A hinged cover on a cabinet fan is held shut by this latch, which a finger opens by lifting its lower edge. All positions are from the latch's pivot axis.
- Pivot: two 3 mm pins on the cover, standing outward from lugs at ±7.9 mm and ending at ±9.2.
- Catch: a fixed bar 21.6 mm wide. Its lower edge is 2 mm below the pivot and its rear face 8.3 mm behind it. Its posts stay within ±7.6 mm.
- Cover: a bay 24 mm wide reaches 26.5 mm below the pivot and 5 mm above. The cover's front is 4.5 mm ahead of the pivot. Above the pivot a plate lies 3.5 mm behind it, open at ±7.9 to 11.3 mm.
- A fixed flange lies 12.5 mm behind the pivot.
- The latch returns by itself. A bridge 26.5 to 28.3 mm below the pivot and 1.5 mm behind it can take a spring. Two rests on the cover, at ±5.9 to 7.9 mm, stop the latch 2.5 mm ahead of the pivot and 20.5 to 23.5 mm below it.
- Finger force under 10 N; shutting the cover must engage it.
- 100,000 a year, fitted without tools.

Spring, hooks and badge can be one piece if the plastic flexes well, so the latch is injection moulded in PC-ABS and drawn along its height.

Two cheeks run outside the catch's posts and end in hooks that bite 1 mm behind the bar. The hooks sit almost 9 mm behind the pivot, so a lift of 10 degrees lowers them by 8.8 x sin 10° = 1.5 mm and frees them. The roof then meets the plate of the cover and stops the lift. Sloped ends push the hooks under the bar when the cover is shut.

The return spring is a leaf 32 mm long that hangs from the roof to the bridge. It tapers from 10 x 1.8 to 6 x 1.15 mm to spread the bending. Its tip is bent by about 5.4 mm at full lift. Even an untapered strip would strain by only 1.5 x 1.8 x 5.4 / 32² = 1.4%. The finger force is still to be tested.

The sockets have 2.8 mm mouths and click down over the 3 mm pins.

The model, in FreeCAD:

```python
"""Badge latch. Its pivot axis runs along x at y = 122.5, z = -16.5; y is up and z runs into the cabinet."""

import FreeCAD as App
import Part
from FreeCAD import Vector
from math import cos, radians, sin, tan

FACE = 255
FRONT = -21
WALL = 2
RIB_DRAFT = 0.6
PLAY = 0.3
FLOOR = -13
BACK = -11
SLOT_TOP = 105
BADGE_W, BADGE_BOTTOM, CHEEK = 21.6, 98, 2.4
PIVOT_Y = 122.5
PIVOT_Z = -16.5
PIVOT_D = 3
PIVOT_END = 9.2
LIFT = 10
LEAF_ROOT = (10, 1.8)
LEAF_END = (6, 1.15)
LEAF_TIP = 93.5
LEAF_Z = -14.75
CATCH_Y, CATCH_Z, CATCH_BITE, CATCH_PLAY = 120.5, -8.2, 1, 0.5
FLANGE_Z = -4


def drafted(x0, x1, z0, z1, top):
    """A block from the badge's bottom up to y = top, narrowing by the mould's draft."""
    d = (top - BADGE_BOTTOM) * tan(radians(RIB_DRAFT))
    return Part.makeWedge(x0, BADGE_BOTTOM, z0, z0 + d, x0 + d,
                          x1, top, z1, z1 - d, x1 - d)


def across(points):
    """A prism along x, wider than the badge, from the (y, z) corners of its profile."""
    corners = [Vector(-BADGE_W, y, z) for y, z in points]
    return Part.Face(Part.makePolygon(corners + corners[:1])).extrude(Vector(2 * BADGE_W, 0, 0))


ROOF_END = PIVOT_Z + (FLOOR - PIVOT_Z - (FACE / 2 - PIVOT_Y) * sin(radians(LIFT))) / cos(radians(LIFT))
ROOF_Y = FACE / 2 - WALL
LATCH_Z = CATCH_Z + CATCH_PLAY
CHEEK_BACK = [(FACE / 2, BACK - PLAY), (CATCH_Y - PLAY, BACK - 0.1), (CATCH_Y - PLAY, LATCH_Z),
              (CATCH_Y + CATCH_BITE, LATCH_Z), (CATCH_Y + CATCH_BITE, LATCH_Z + 0.6), (CATCH_Y - 0.8, FLANGE_Z - 0.6)]
CHEEK_FOOT = [(CATCH_Y - 3.6, FLANGE_Z - 0.6), (CATCH_Y - 6, BACK), (SLOT_TOP, BACK - 0.6), (SLOT_TOP, FRONT + WALL + 0.4),
              (BADGE_BOTTOM, FRONT + WALL)]


def badge_body():
    """The badge with its cheeks and hooks, before it is hollowed."""
    block = drafted(-BADGE_W / 2, BADGE_W / 2, FRONT, 0, FACE / 2)
    return block.common(across([(BADGE_BOTTOM, FRONT), (FACE / 2, FRONT)] + CHEEK_BACK + CHEEK_FOOT))


inner, neck = BADGE_W / 2 - CHEEK, PIVOT_D / 2 - 0.1
badge = badge_body()
for top, front in ((ROOF_Y, FRONT + WALL), (FACE / 2, ROOF_END - PLAY)):
    badge = badge.cut(drafted(-inner, inner, front, 0, top))

# sockets that click down over the pins
sockets = Part.makeCylinder(PIVOT_D / 2 + 0.1, 2 * BADGE_W, Vector(-BADGE_W, PIVOT_Y, PIVOT_Z), Vector(1, 0, 0))
entry = [(0, -neck), (0, neck), (-1, neck), (-1.5, 2), (-1.5, 14), (-20, 14), (-20, -2), (-1.5, -1.7), (-1, -neck)]
sockets = sockets.fuse(across([(PIVOT_Y + y, PIVOT_Z + z) for y, z in entry]))
sockets = sockets.common(drafted(-PIVOT_END - 0.4, PIVOT_END + 0.4, FRONT, 0, ROOF_Y))
badge = badge.cut(sockets).removeSplitter()

# tapered leaf spring, drawn free
sections = []
for y, (width, thick) in ((ROOF_Y, LEAF_ROOT), (LEAF_TIP, LEAF_END)):
    x, z0, z1 = width / 2, LEAF_Z - thick / 2, LEAF_Z + thick / 2
    sections.append(Part.makePolygon([Vector(-x, y, z0), Vector(x, y, z0), Vector(x, y, z1), Vector(-x, y, z1),
                                      Vector(-x, y, z0)]))
leaf = Part.makeLoft(sections, True, True)

result = badge.fuse(leaf).removeSplitter()
Part.show(result)
```
